This is the lower leg's housing in a wearable seat: 40,000 a year, used outdoors. Datum: knee pin; z up the leg, y forward.

- Knee pin 14 × 55 mm, turning, pulls up 3.5 kN. Between its supports swings a hub 42.4 wide, R12.5; the beam's heel behind it is 45 wide. Standing, the housing leans 8° forward; at 4° of overextension the beam's shoulder stops on the front of its mouth.
- A strut 30 wide slides inside along y −43. Its shoulders go down to z −119, and a peg below them through the selector to −145.
- It lands on a selector 22 wide, z −138 to −119, with 4.2 kN. The selector slides 14 mm fore and aft right through the housing; two prongs, x 6 to 11 each side, form its front.
- The inner shank is D-shaped: R15 about y −42, flat 15 mm ahead. Its top is at z −140 and its collar at −348. It extends 128 mm and brings 35 N m fore and aft.
- Its sprung 14.2 mm square button, at z −159, locks five heights 32 mm apart against 706 N.
- A front keyway, 7.4 × 2 mm, brings 9 N m of twist.
- A grooved pin, 4 × 8 mm, sits in the front wall at z −332 and ends the inner shank's travel.
- A second such pin on the left and an M4 × 9 ball plunger on the right, both at y −56, z −121.5, reach into rebates in the selector's sides. They end its travel and click it into place.

Loads double for a moment.

One moulding in PA6-GF30 can hold the hinge, the guides and both locks. A long core from the mouth forms the bore, which therefore widens upward by 0.5° a side. Rails inside keep the sliding fit to 0.3 mm. With the leg extended, 348 − 140 − 128 = 80 mm still overlaps.

The cheeks thicken to 6 mm at the pin. Clear of the pin's chamfers that gives 3,500 / (2 × 4.6 × 14) = 27 MPa. The eyes are drilled from the solid, so no weld line crosses them.

The front wall carries the pin's pull, so it grows from 3 mm at the foot to about 4.4 mm by the selector. Two narrow slots pass the prongs and leave the wall whole between them, with a rib inside. The selector rests on ledges in front and on a swollen sill behind.

Five windows, 14.6 × 15.2 mm, are cut square to the wall so that the button bears on its full thickness. Below the first, the swelling is flattened for the thumb. A 7 mm key runs in the keyway.

The model, in CadQuery:

```python
"""Outer shank."""

from math import acos, atan2, cos, degrees, hypot, radians, sin, tan
import cadquery as cq

SHANK_LEAN = 8
DRAFT = 1
CORE_DRAFT = 0.5
WALL = 3.5
PLAY = 0.3  # sliding faces, a side
PIN_PLAY = 0.3  # running bores, on the diameter; a grooved pin's crests pass them
LEAD_IN = 0.5
KNEE_BACK = 4  # overextension
KNEE_WIDTH = 55
KNEE_PIN_D = 14
THRUST_HALF = 21.2
HUB_R = 12.5
SHOULDER = ((11.3, -4), (17.3, 0))
TUBE_Y, TUBE_LENGTH, TUBE_CORNER = -42, 348, 13
TUBE_R = (18.6, 21.3)  # at its foot, at the knee
TUBE_FRONT = (18.6, 19.3, 20.3, 23, 30, 42, 56)  # from the axis, at even steps from foot to knee
TUBE_WALL, FRONT_WALL = 3, (3, 3, 3.2, 4.3, 4.4, 3.8, 3.2)  # the front wall carries the knee pin's pull
CHEEK_R, CHEEK_END, CHEEK_END_R = 18, (-39.5, -53), 20.6
CHEEK_INNER, CHEEK_EDGE_R, MOUTH_Z = 23.4, 3, -46
LIP_W, LIP_Y, LIP_Z = 52, (-64.2, -55), (-49.2, -45.2)  # a straight lip along the back of the mouth
EYE_INNER, EYE_BACK, EYE_LEAD = THRUST_HALF + PLAY, -12, 13.5  # each cheek is thicker round the pin, with a lead-in for the hub
WINDOW_W, WINDOW_H, WINDOW_R, WINDOW_Z, WINDOW_PITCH, WINDOWS = 14.6, 15.2, 2.4, -159, 32, 5
LEDGE_X, LEDGE_W = 8.5, 4  # two front rails guide the inner shank, and their tops bear the selector's prongs
REAR_RAIL_AT, RAIL_W, RAIL_TOP = 49, 2.6, -126  # degrees from the back: two low rails, well clear of the lock button, that also back the corners of the selector's window
KEEL_Y, KEEL_W, KEEL_Z = -24, 3.4, (-122, -84)  # a rib up the front wall, between the prongs: its crest, its width, and where its top runs out
GUIDE_AT, GUIDE_W, GUIDE_TOP = 38, 2.2, -54  # degrees from the side: a rib in each front corner guides the strut
SILL_R, SILL_Y, SILL_Z, SILL_FALL = 20.2, -44.2, (-196, -104), 3.4  # the back wall swells round the selector and the first window: a barrel, its axis, its ends, and how far it falls to them
THUMB_FLAT_W = 22  # from the middle of the first window down, the swelling is flattened to the tube's line, so that a thumb presses the lock button far enough
SILL_GAP = 0.1  # play under the selector
FRAME_W, FRAME_Y, FRAME_Z, FRAME_R = 28, (-65.2, -50), (-141.5, -116), 2  # the raised frame of the selector's window
STOP_PIN_Z = -332
STOP_PIN_D = 4
KEY_W, KEY_TOP = 7, -312  # a key up the front of the bore takes the heel link's twist, and lengthens the stop pin's seat
SELECTOR_W = 22
SELECTOR_Z = (-138, -119)
SELECTOR_R = 0.5
PRONG_X = (6, 11)
PRONG_Z = (SELECTOR_Z[0], -123)
PRONG_SLOT_R = (1.8, 1.1)  # the lower corners of their slots in the front wall: inner, outer
KEEPER, KEEPER_BOSS_D, KEEPER_GAP = (-56, -121.5), (10.4, 7.6), 0.15  # the selector's stop pin and ball plunger: their axis, root and face of their bosses on the shank, and their play in the selector's rebates
REBATE_X = 9
PLUNGER_LENGTH = 9
KEEPER_X = (REBATE_X + KEEPER_GAP, REBATE_X + KEEPER_GAP + PLUNGER_LENGTH)  # from their noses to the bosses' faces
INNER_R = 15
INNER_CORNER = 10
KEYWAY_DEEP = 2
FAR = 500  # past every piece


def slope(angle):
    return tan(radians(angle))


def turned(point, angle):
    a = radians(angle)
    return (point[0] * cos(a) - point[1] * sin(a), point[0] * sin(a) + point[1] * cos(a))


def from_back(y):
    """The workplane at y with x to the right and z up; its normal points back."""
    return cq.Workplane("XZ", origin=(0, y, 0))


def side_slab(width, *points):
    """A polygon seen from the side, as wide as given, about the middle."""
    return cq.Workplane("YZ", origin=(-width / 2, 0, 0)).polyline(points).close().extrude(width)


def oblong(xs, ys, r=0):
    sketch = (
        cq.Sketch()
        .push([(sum(xs) / 2, sum(ys) / 2)])
        .rect(abs(xs[1] - xs[0]), abs(ys[1] - ys[0]))
        .reset()
    )
    return sketch.vertices().fillet(r).reset() if r else sketch


def across(width):
    return (-width / 2, width / 2)


def lozenge(a, ra, b, rb, x=0):
    """Two circles and the tangents between them, seen from the side."""
    way = degrees(atan2(b[1] - a[1], b[0] - a[0]))
    spread = degrees(acos((ra - rb) / hypot(b[0] - a[0], b[1] - a[1])))

    def on(centre, r, angle):
        dx, dy = turned((r, 0), way + angle)
        return (centre[0] + dx, centre[1] + dy)

    return (
        cq.Workplane("YZ", origin=(x, 0, 0))
        .moveTo(*on(a, ra, spread))
        .threePointArc(on(a, ra, 180), on(a, ra, -spread))
        .lineTo(*on(b, rb, -spread))
        .threePointArc(on(b, rb, 0), on(b, rb, spread))
        .close()
    )


def d_section(r, front, corner, y=0, z=0, peak=0):
    """Round behind and square in front, about (0, y) at height z; peak is the draft of the front."""
    side = r - front * slope(DRAFT)
    bend = cq.Vector(side, front - side * slope(peak))
    down = (cq.Vector(r, 0) - bend).normalized()
    inward = (cq.Vector(0, front) - bend).normalized()
    setback = corner / tan(down.getAngle(inward) / 2)
    a, b = bend + down * setback, bend + inward * setback
    section = (
        cq.Workplane("XY", origin=(0, y, z))
        .moveTo(-r, 0)
        .threePointArc((0, -r), (r, 0))
        .lineTo(a.x, a.y)
        .tangentArcPoint((b.x, b.y), relative=False)
    )
    if peak:
        section = section.lineTo(0, front)
    return section.lineTo(-b.x, b.y).tangentArcPoint((-a.x, a.y), relative=False).close()


def pin_bore(d, length):
    """A bore through length, with a lead-in at both mouths."""
    r, end = d / 2, length / 2
    half = [(end - LEAD_IN, r), (end + LEAD_IN, r + 2 * LEAD_IN), (end + LEAD_IN, 0)]
    return (
        cq.Workplane("XY")
        .polyline([*half, *[(-x, y) for x, y in half[::-1]]])
        .close()
        .revolve(360, (0, 0, 0), (1, 0, 0))
    )


def rib(a, b, thick, z):
    """A straight rib from a to b, seen along the pull, at height z."""
    along = b - a
    middle = (a + b) * 0.5 + cq.Vector(0, 0, z)
    return cq.Workplane(cq.Plane(middle, along, cq.Vector(0, 0, 1))).rect(along.Length, thick)


def bore_r(z):
    return TUBE_R[0] - TUBE_WALL + (TUBE_LENGTH + z) * slope(CORE_DRAFT)


def tube_r(z):
    return TUBE_R[1] + (TUBE_R[0] - TUBE_R[1]) * z / -TUBE_LENGTH


def tube_rows():
    return [(TUBE_LENGTH * (k / (len(TUBE_FRONT) - 1) - 1), front) for k, front in enumerate(TUBE_FRONT)]


def selector_boss():
    low, top = SILL_Z
    return (
        from_back(SILL_Y)
        .moveTo(SILL_R - SILL_FALL, low)
        .threePointArc((SILL_R, (low + top) / 2), (SILL_R - SILL_FALL, top))
        .lineTo(0, top)
        .lineTo(0, low)
        .close()
        .revolve(360, (0, 0, 0), (0, 1, 0))
        .rotate((0, SILL_Y, 0), (0, SILL_Y, 1), 90)
    )


def selector_frame():
    """Round the selector's window, with a boss on each side for the stop pin and the plunger."""
    root, face = KEEPER_BOSS_D
    seat = cq.Plane.named("YZ", (SELECTOR_W / 2, *KEEPER))
    boss = cq.Solid.makeCone(root / 2, face / 2, KEEPER_X[1] - SELECTOR_W / 2).moved(seat.location)
    return (
        cq.Workplane("YZ")
        .placeSketch(oblong(FRAME_Y, FRAME_Z, FRAME_R + 0.5))
        .extrude(FRAME_W / 2, taper=DRAFT)
        .faces(">X")
        .edges()
        .fillet(FRAME_R)
        .union(boss)
        .mirror("YZ", union=True)
    )


def shank_body():
    cheeks = (
        lozenge((0, 0), CHEEK_R, CHEEK_END, CHEEK_END_R)
        .extrude(KNEE_WIDTH / 2, taper=DRAFT)
        .mirror("YZ", union=True)
        .faces("<X or >X")
        .edges()
        .fillet(CHEEK_EDGE_R)
    )
    tube = cq.Solid.makeLoft([d_section(tube_r(z), front, TUBE_CORNER, TUBE_Y, z, 2 * DRAFT).val() for z, front in tube_rows()])
    lip = (
        cq.Workplane("YZ")
        .placeSketch(oblong(LIP_Y, LIP_Z, 1.4))
        .extrude(LIP_W / 2, taper=DRAFT)
        .mirror("YZ", union=True)
    )
    return cheeks.union(tube).union(lip).union(selector_boss()).union(selector_frame())


def shank_rib(foot, angle, crest, top):
    """A rib up the bore on the right, which stands at foot and points that way."""
    high, foot = top + TUBE_LENGTH + 2, cq.Vector(foot)
    end = foot + cq.Vector(turned((30, 0), angle))
    return rib(foot, end, crest + 2 * high * slope(CORE_DRAFT), -TUBE_LENGTH - 2).extrude(high, taper=CORE_DRAFT)


def shank_rails():
    """Four rails guide the inner shank, two ribs the strut, and a keel stiffens the front wall; all run out toward the foot, where the key stands."""
    corner, deck = INNER_R - INNER_CORNER, SELECTOR_Z[1]

    def guide(out):
        return cq.Vector(corner, TUBE_Y + corner) + cq.Vector(turned((INNER_CORNER + PLAY + out, 0), GUIDE_AT))

    inner_shank = d_section(INNER_R + PLAY, INNER_R + PLAY, INNER_CORNER + PLAY, TUBE_Y, -FAR).extrude(2 * FAR)
    strut_guide = rib(guide((TUBE_LENGTH + 2 + deck) * slope(CORE_DRAFT)), guide(5), GUIDE_W - PLAY, deck).extrude(GUIDE_TOP - deck)  # it runs parallel beside the strut
    rails = (
        shank_rib((LEDGE_X, TUBE_Y), 90, LEDGE_W, PRONG_Z[0] - SILL_GAP)
        .union(shank_rib((0, TUBE_Y), REAR_RAIL_AT - 90, RAIL_W, RAIL_TOP))
        .cut(inner_shank)
        .union(shank_rib(guide(0), GUIDE_AT, GUIDE_W, GUIDE_TOP))
        .union(strut_guide)
        .mirror("YZ", union=True)
    )
    key = (
        from_back(TUBE_Y + INNER_R - KEYWAY_DEEP + PLAY)
        .placeSketch(oblong(across(KEY_W), (-TUBE_LENGTH - 2, KEY_TOP)))
        .extrude(-KEYWAY_DEEP - TUBE_WALL)
    )
    keel = shank_rib((0, KEEL_Y), 90, KEEL_W, KEEL_Z[1]).cut(
        side_slab(2 * KEEL_W, (KEEL_Y, KEEL_Z[0]), (EYE_BACK + WALL, KEEL_Z[1]), (KEEL_Y - 1, KEEL_Z[1]), (KEEL_Y - 1, KEEL_Z[0]))
    )
    return rails.union(key).union(keel)


def between_cheeks():
    """Narrower at the eyes than behind them."""
    top = 2 * CHEEK_R

    def half(inner, z):
        return inner + z * slope(CORE_DRAFT)

    lead = [(half(EYE_INNER, -100), -100), (half(EYE_INNER, EYE_LEAD), EYE_LEAD), (CHEEK_INNER, EYE_LEAD + 5), (CHEEK_INNER + PLAY, top)]
    eyes = from_back(EYE_BACK - 3).polyline([*lead, *[(-x, z) for x, z in lead[::-1]]]).close().extrude(-100)
    return (
        cq.Workplane("XY", origin=(0, 0, top))
        .placeSketch(oblong(across(2 * half(CHEEK_INNER, top)), (-100, EYE_BACK)))
        .extrude(-100 - top, taper=CORE_DRAFT)
        .union(eyes)
    )


def shank_room():
    """Mouth and bore, less the rails."""
    a, b = (turned(point, SHANK_LEAN - KNEE_BACK) for point in SHOULDER)
    stop = (2 * b[0] - a[0], 2 * b[1] - a[1])
    end_r = CHEEK_END_R - WALL
    back, top = CHEEK_END[0] - end_r, 2 * CHEEK_R
    sections = [
        d_section(bore_r(z), front - wall, TUBE_CORNER - TUBE_WALL, TUBE_Y, z).val()
        for (z, front), wall in zip(tube_rows(), FRONT_WALL)
    ]
    lower_bore = cq.Solid.makeLoft(sections[:4], True)
    upper_bore = cq.Solid.makeLoft(sections[3:])
    mouth = side_slab(
        KNEE_WIDTH,
        (back, CHEEK_END[1]),
        CHEEK_END,
        (0, 0),
        a,
        stop,
        (stop[0] + 3, top),
        (back - 19, top),
        (back - 14, MOUTH_Z),
        (back - 0.2, MOUTH_Z),
    )
    return (
        lozenge((0, 0), HUB_R + 2 * PLAY, CHEEK_END, end_r, -KNEE_WIDTH / 2)
        .extrude(KNEE_WIDTH)
        .union(mouth)
        .intersect(between_cheeks())
        .union(lower_bore, clean=False)
        .union(upper_bore, clean=False)
        .cut(shank_rails(), clean=False)
    )


def selector_window(grow=0):
    return oblong(
        across(SELECTOR_W + 2 * PLAY + 2 * grow),
        (SELECTOR_Z[0] - SILL_GAP - grow, SELECTOR_Z[1] + PLAY + grow),
        SELECTOR_R + 2 * PLAY + grow,
    )


def thumb_flat():
    """It runs out under the first window's upper corners, which carry the sill, and in the second window."""
    flat, out, low = TUBE_Y - tube_r(WINDOW_Z), FRAME_Y[0] - 1, WINDOW_Z - WINDOW_PITCH
    return side_slab(THUMB_FLAT_W, (out, low - WINDOW_R), (flat, low), (flat, WINDOW_Z), (out, WINDOW_Z + WINDOW_H / 2 + WINDOW_R))


def height_windows():
    """The five height windows, square to the wall so that the button bears on all of it."""
    return (
        from_back(FRAME_Y[0] - 1)
        .pushPoints([(0, WINDOW_Z - k * WINDOW_PITCH) for k in range(WINDOWS)])
        .rect(WINDOW_W, WINDOW_H)
        .extrude(-14)
        .edges("|Y")
        .fillet(WINDOW_R)
    )


def selector_opening():
    """The selector's window, wider toward the back."""
    depth = 16
    wide = selector_window(depth * slope(CORE_DRAFT)).moved(cq.Location(cq.Vector(0, 0, depth)))
    return from_back(TUBE_Y - 9).placeSketch(selector_window(), wide).loft()


def prong_slot(grow=0):
    """Round above, and flat below; its outer side guides the prong."""
    (inner, outer), (low, top), (inner_r, outer_r) = PRONG_X, PRONG_Z, PRONG_SLOT_R
    sides = (inner + LEAD_IN - inner_r - grow, outer + PLAY + grow)
    return (
        oblong(sides, (low - SILL_GAP - grow, top + PLAY + 2 + grow))
        .vertices("<X and <Y")
        .fillet(inner_r + grow)
        .reset()
        .vertices(">X and <Y")
        .fillet(outer_r + grow)
        .reset()
        .vertices(">Y")
        .fillet((sides[1] - sides[0]) / 2 - 0.2)
        .reset()
    )


def prong_slots():
    """Narrow slots for the selector's prongs, which leave the front wall whole between them."""
    depth = 13
    wide = prong_slot(depth * slope(CORE_DRAFT)).moved(cq.Location(cq.Vector(0, 0, -depth)))
    return from_back(TUBE_Y + 19).placeSketch(prong_slot(), wide).loft().mirror("YZ", union=True)


def make_outer_shank():
    stop_pin_hole = cq.Workplane("XZ", origin=(0, TUBE_Y + INNER_R + 6, STOP_PIN_Z)).circle(STOP_PIN_D / 2).extrude(8)
    keeper_hole = cq.Workplane("YZ", origin=(-KNEE_WIDTH / 2, *KEEPER)).circle(STOP_PIN_D / 2).extrude(KNEE_WIDTH)
    return (
        shank_body()
        .cut(shank_room(), clean=False)
        .cut(height_windows(), clean=False)
        .cut(thumb_flat(), clean=False)
        .cut(selector_opening(), clean=False)
        .cut(prong_slots(), clean=False)
        .cut(stop_pin_hole, clean=False)
        .cut(pin_bore(KNEE_PIN_D + PIN_PLAY, KNEE_WIDTH), clean=False)  # drilled from the solid, 9/16 in, so that no weld line crosses the eyes
        .cut(keeper_hole, clean=False)  # plain for the stop pin on the left, M4 for the plunger on the right
    )


result = make_outer_shank()
```
